Removable ballast hangs at the tail of a lifting machine, in a stack of 13 plates on each side, and must total at least 155 kg; one person fits each plate by hand. Take the deck's top and the rear face of the wall ahead as datum. A 40 mm crosswise rod has its axis 77 mm behind the wall and 202 mm up; a 30 mm square bar is centred 40 mm behind it and 122 mm up. Fixed slabs begin 268 mm behind the wall, and the plates beside the stacks are 275 mm high. Each stack has 204 mm along the rod, but the deck supports only the first 174 mm. Outdoor use; 1,040 pieces a year.

Thirteen plates in 204 mm allow 15.7 mm each, so I use 15 mm plate, which stacks to 195 mm. The outline is 258 x 270 mm, 2 mm clear of the wall and 8 mm clear of the slabs. After its cut-outs a plate weighs about 6.8 kg, light enough to handle, and 26 make 177 kg.

S235 is enough, since only mass counts. Laser cutting gives the outline and all openings in one step, and zinc plating protects the edges that hands and rain reach.

The 41 mm hole slides over the rod with 0.5 mm of play a side. The flat bottom rests on the deck; the outermost plate lies beyond the deck's edge and hangs on the rod. An open notch, 57 mm deep, passes the square bar with 4 mm to spare behind it. A slot of 100 x 28 mm near the top is the hand hold. The corners are rounded, and the lower rear one is cut off at 70 mm.

The model, in FreeCAD:

```python
"""Weight.

x runs rearward, y up and z across the machine, from the machine's own origin:
the wall's rear face is at x = 1075 (TAIL_Y), the deck's top at y = 375 (TAIL_DECK_Z[1]).
"""

import math
import FreeCAD as App
import Part
from FreeCAD import Vector

RAIL_END = 1063
TAIL_WALL_T = 12
TAIL_DECK_Z = (363, 375)
TAIL_Y = RAIL_END + TAIL_WALL_T
WEIGHT_Y = (TAIL_Y + 2, 1335)
WEIGHT_TOP = 645
WEIGHT_T = 15
ROD_AT = (1152, 577)
ROD_D = 40
BAR_AT = (1115, 497)
BAR_SIZE = 30


def outline(*corners):
    """A face through corners (x, y, radius), each rounded."""
    points = [Vector(x, y, 0) for x, y, radius in corners]
    arcs = []
    for i, (x, y, radius) in enumerate(corners):
        corner = points[i]
        back = (points[i - 1] - corner).normalize()
        ahead = (points[(i + 1) % len(points)] - corner).normalize()
        half = back.getAngle(ahead) / 2
        reach = radius / math.tan(half)
        middle = corner + (back + ahead).normalize() * (radius / math.sin(half) - radius)
        arcs.append((corner + back * reach, middle, corner + ahead * reach))
    edges = []
    for i, (start, middle, end) in enumerate(arcs):
        edges.append(Part.LineSegment(arcs[i - 1][2], start).toShape())
        edges.append(Part.Arc(start, middle, end).toShape())
    return Part.Face(Part.Wire(edges))


def rectangle(xs, ys, radius):
    return outline((xs[0], ys[0], radius), (xs[1], ys[0], radius), (xs[1], ys[1], radius), (xs[0], ys[1], radius))


def block(xs, ys, zs, radius):
    face = rectangle(xs, ys, radius)
    face.translate(Vector(0, 0, zs[0]))
    return face.extrude(Vector(0, 0, zs[1] - zs[0]))


(y0, y1), z0, notch = WEIGHT_Y, TAIL_DECK_Z[1], BAR_AT[0] + BAR_SIZE / 2 + 4
part = outline((y0, z0, 8), (y1 - 70, z0, 30), (y1, z0 + 70, 30), (y1, WEIGHT_TOP, 30), (y0, WEIGHT_TOP, 35),
               (y0, 552, 8), (notch, 552, 10), (notch, 468, 10), (y0, 468, 12)).extrude(Vector(0, 0, WEIGHT_T))
part = part.cut(block((1190, 1290), (592, 620), (0, WEIGHT_T), 12))  # hand hold
part = part.cut(Part.makeCylinder((ROD_D + 1) / 2, WEIGHT_T, Vector(*ROD_AT, 0)))

result = part
Part.show(result)
```
